- Ties the top of a sheet-steel lifting mast together and takes the chain's two tension screws.
- Datum: inner front face of the mast, and its middle. Inside, the mast is 275 wide and 252 deep.
- A cross wall, 4 mm thick, ends right under the frame, 118.5 to 122.5 behind the datum.
- Two M6 tension screws hang through the frame at 128.5, 50 to each side. Worst pull 2,600 N each, downward.
- The lift's slide goes in from above: 209 wide, from 135.5 to the open rear. A screw head on it starts at 133, lying 68 to 84 right of the middle.
- The mast's cap is held by four M6 screws at 12.5 and 239.5, 123 to each side.
- 300 needed yearly.

The slide must pass down through this piece, so it can't be a closed ring. It is a flat plate with its rear opening cut right out to the edge, 216 wide and starting half a millimetre ahead of the slide. A notch on the right lets the screw head by.

What remains in the middle is a strip 30.5 mm wide that carries the tension screws. Spanning the mast alone, 6 mm steel would fail: 2,600 N x 87.5 mm on 143 mm³ is about 1,600 MPa. The strip therefore lies on the cross wall, with the screws only 6 mm behind it.

Laser-cut S235 suits a piece that is welded into the mast. The screw holes are made after welding, when the mast has stopped moving: 6.6 mm clearance for the tension screws, M6 threads for the cap. The front opening, 80 x 216, saves 0.8 kg at the top of the mast.

The part in FreeCAD (millimetres):

```python
"""Top frame. x runs rearward, and the mast's inner front face, the brief's datum, is at x = -132.5; y runs to the right from the mast's middle, z up from the underside."""

import FreeCAD as App
import Part
from FreeCAD import Vector

MAST_X0 = -138
MAST_X1 = 122
MAST_HALF = 140
MAST_T = 2.5
TOP_FRAME_T = 6
MAST_COVER_T = 3
CAP_SCREWS = [(x, s * 123) for x in (-120, 107) for s in (-1, 1)]
WALL_X, WALL_T = -14, 4  # the wall between the electrics and the lift
RAIL_Y = 108
CHAIN_X = 22
TENSIONER_T = 12
TENSIONER_Y = 50
ANCHOR_X = 3
PAWL_Y = 76
PAWL_LUG_R = 12


def window(x0, x1, y0, y1, radius):
    box = Part.makeBox(x1 - x0, y1 - y0, TOP_FRAME_T, Vector(x0, y0, 0))
    return box.makeFillet(radius, [e for e in box.Edges if e.BoundBox.ZLength > TOP_FRAME_T / 2])


def holes(d, points):
    return [Part.makeCylinder(d / 2, TOP_FRAME_T, Vector(x, y, 0)) for x, y in points]


def adjusters():
    return [(WALL_X + WALL_T + TENSIONER_T / 2, s * TENSIONER_Y) for s in (-1, 1)]


frame = window(MAST_X0 + MAST_COVER_T + MAST_T, MAST_X1 - MAST_T, MAST_T - MAST_HALF, MAST_HALF - MAST_T, 4)
frame = frame.cut(window(ANCHOR_X - 0.5, MAST_X1 + 10, -RAIL_Y, RAIL_Y, 4))  # the slide goes in through here
frame = frame.cut(window(ANCHOR_X - 5, CHAIN_X, PAWL_Y - PAWL_LUG_R, PAWL_Y + PAWL_LUG_R, 4))  # and the head of its pawl's screw
frame = frame.cut(window(MAST_X0 + 30, WALL_X - 14, -RAIL_Y, RAIL_Y, 10))
for hole in holes(6, CAP_SCREWS) + holes(6.6, adjusters()):
    frame = frame.cut(hole)

result = frame.removeSplitter()
Part.show(result)
```
